This piece holds a robot's drive wheel and its motor, and slides up and down on two fixed rods. Coordinates run outward (x), rearward (y) and up (z) from the ground under the axle's middle. The 12 mm rods stand at x 137.5, y ±95, in ball bushes 21 x 30 mm; frame tabs at z 62 and 285 stop it through 5 mm buffers, after 12 mm of travel each way.

A 47 x 20.6 mm axle bearing sits at y 0, z 100, flush with x 151. The motor, 60 mm round with a 40 mm pilot and four M4 threads on 52 mm, faces x 141 at y 51, z 322 and must shift 0.75 mm to tighten its belt. A rod lock hangs under the upper bush at y -95, on M5 screws at x 130.5 and 144.5, y -74. A belt guard needs M4 threads at y ±59, z 100 and y 38, z 265. For service, a 6 mm pin through this piece and the frame's 6.2 mm hole at y -55, z 263 must hold the wheel 10 mm up. The room is x 123 to 151. The wheel, centred at x 198, brings 330 N and 35 N m. We need 200 a year.

Bearing, motor and bushes must stay in line under a load 60 mm outside the rods, so all their seats are cut in one piece of 27 mm 6061 plate, milled from both faces. It fills x 124 to 151.

Two ears, each 30 mm high, hold a bush on either rod. Their centres are 159 mm apart, so the 350 N that 35 N m pulls at the ground loads each lower bush with 350 × 253 / 159 / 2 = 278 N. About 3 mm of metal stays on each side of a bush. Each rod's two seats are reamed in one pass from the lower edge, and the bushes are bonded while a rod lines them up.

The axle bearing presses into a stepped seat with a 3 mm shoulder; two screws with washers keep it there. The motor sits in a pocket behind a 10 mm flange, whose 5.5 mm holes give its M4 screws the belt adjustment. A 6.2 mm cross hole takes a service pin that holds the wheel up.

CAD program (OpenSCAD, mm):

```openscad
// Wheel carrier.

$fn = 96;

CLEAR_5 = 5.5;
WHEEL_D = 200;
AXLE_Z = WHEEL_D / 2;
FRAME_T = 3;
FRAME_Z = 59;
FRAME_TOP = 288;
CARRIER_X = 124;
CARRIER_T = 27;
CARRIER_FACE = CARRIER_X + CARRIER_T;
ROD_X = CARRIER_X + CARRIER_T / 2;
ROD_Y = 95;
EAR_TIP = ROD_Y + 15;
BOUNCE = 12;  // each way: the foot and the crest of a 1 in 12 ramp take 10.4, a sill 10
BUSH = [21, 30];
BUFFER = [20, 5];
AXLE_BEARING = [47, 20.6];
BUSH_SEAT = BUSH[0] + 0.03;
BEARING_SEAT = AXLE_BEARING[0] - 0.01;
EARS_Z = [FRAME_Z + FRAME_T + BUFFER[1] + BOUNCE,
          FRAME_TOP - FRAME_T - BUFFER[1] - BOUNCE - BUSH[1]];  // two bushes on each rod take the wheel's overhang
MOTOR_Y = 51;
MOTOR_Z = 322;
MOTOR_FACE = 141;
MOTOR_PCD = 52;
BELT_SET = 0.75;  // the motor shifts so far each way to tighten the belt
KEEPER_R = 26.8;
ROD_LOCK_SCREWS = [for (s = [1, -1]) [ROD_X + s * 7, 21 - ROD_Y]];
ROD_POINTS = [[ROD_X, ROD_Y], [ROD_X, -ROD_Y]];
BELT_GUARD_SCREWS = [[59, AXLE_Z], [-59, AXLE_Z], [38, 265]];
SERVICE_PIN = [-55, 253];

low = EARS_Z[0];
high = EARS_Z[1];
ear = BUSH[1];
eps = 0.01;

// Puts a drawing in y and z at x, with its height along x.
module sideways(x, point = [0, 0]) {
    translate([x, point[0], point[1]]) rotate([90, 0, 90]) children();
}

// A hole that goes down from the origin.
module drill(d, depth) {
    translate([0, 0, -depth]) cylinder(d = d, h = depth + eps);
}

module side() {
    offset(r = -9) offset(delta = 9) {
        polygon([[-50, low + ear], [56, low + ear], [MOTOR_Y + 23, MOTOR_Z], [MOTOR_Y - 25, MOTOR_Z]]);
        for (z = EARS_Z)
            translate([-EAR_TIP, z]) square([2 * EAR_TIP, ear]);
        translate([MOTOR_Y, MOTOR_Z]) circle(36);
        translate([0, AXLE_Z]) circle(31);
    }
}

module axle_holes() {
    sideways(CARRIER_FACE, [0, AXLE_Z]) {
        drill(BEARING_SEAT, AXLE_BEARING[1]);
        drill(AXLE_BEARING[0] - 6, CARRIER_T + eps);
        // Their washers lap over the bearing's outer ring.
        for (s = [1, -1])
            translate([s * KEEPER_R, 0, 0]) drill(4, 11);
    }
}

module motor_holes() {
    sideways(CARRIER_FACE, [MOTOR_Y, MOTOR_Z]) {
        drill(43, CARRIER_T + eps);
        for (a = [45 : 90 : 315])
            rotate([0, 0, a]) translate([MOTOR_PCD / 2, 0, 0])
                drill(4 + 2 * BELT_SET, CARRIER_T + eps);
    }
    sideways(CARRIER_X - eps, [MOTOR_Y, MOTOR_Z])
        cylinder(d = 62, h = MOTOR_FACE - CARRIER_X + eps);
}

difference() {
    sideways(CARRIER_X) linear_extrude(CARRIER_T) side();
    axle_holes();
    motor_holes();
    for (p = BELT_GUARD_SCREWS)
        sideways(CARRIER_FACE, p) drill(4, 13);
    // ball bushes, bonded while a rod lines them up
    for (z = EARS_Z, p = ROD_POINTS)
        translate([p[0], p[1], z + ear]) drill(BUSH_SEAT, ear + eps);
    sideways(CARRIER_FACE, SERVICE_PIN) drill(6.2, CARRIER_T + eps);
    for (p = ROD_LOCK_SCREWS)
        translate([p[0], p[1], high + ear]) drill(CLEAR_5, ear + eps);
}
```
